Rinse water from a slide stainer's tub, up to 8 L/min, runs along a gutter under the tub's floor; this part closes the gutter's low end and holds the level drain pipe there. Measured down from the underside of the floor, the gutter is a stainless channel 40 mm wide outside and 36 mm inside, its bottom lies 30.5 mm down inside and 32.5 mm outside, and the pipe, 28 mm outside and 25 mm inside, is centred on it 18 mm down. The machine's base lies 66 mm below the floor, 400 parts are needed a year, and the joint must stay tight with dyes, alcohols and xylene in the water, also when a blocked drain lets it stand 18 mm above the floor's underside.

The part has to join three stainless pieces without a leak, so I make it a flat plate of 2 mm stainless 304, laser cut and welded to all of them. Strength doesn't set the thickness: 50 mm of water over the bottom of the hole presses with only 1,000 x 9.81 x 0.05 = 490 Pa. At 2 mm the plate matches the gutter's own sheet, so both heat alike under the torch.

The plate is 48 mm wide and 37 mm high. It stands out 4 mm at each side of the gutter and 4.5 mm below it, which gives the weld a ledge that can be reached from outside. Its top edge is straight and meets the floor.

The hole is 28.2 mm, so the pipe slides in with 0.1 mm all round and the weld has little gap to bridge. With its centre 18 mm down, the bottom of the pipe's bore comes level with the gutter's, and no water is held back behind the plate.

The model, in FreeCAD:

```python
"""Gutter outlet.

The origin is the machine's datum and z runs up: the floor's top is at FLOOR_Z, its underside at z = 80.
"""

import FreeCAD as App
import Part
from FreeCAD import Vector

CHASSIS_T = 2
FLOOR_Z = 82
GUTTER_X = (183, 333)
GUTTER_WIDE = 36
DRAIN_Y = 73
DRAIN_Z = 62
DRAIN_D = 28
X = Vector(1, 0, 0)


def gutter_plate(x, deep):
    wide = GUTTER_WIDE + 12
    corner = Vector(x, DRAIN_Y - wide / 2, FLOOR_Z - deep)
    return Part.makeBox(CHASSIS_T, wide, deep - CHASSIS_T, corner)


plate = gutter_plate(GUTTER_X[0] - CHASSIS_T, 39)
drain = Part.makeCylinder((DRAIN_D + 0.2) / 2, 6, Vector(GUTTER_X[0] - 3, DRAIN_Y, DRAIN_Z), X)

result = plate.cut(drain)
Part.show(result)
```
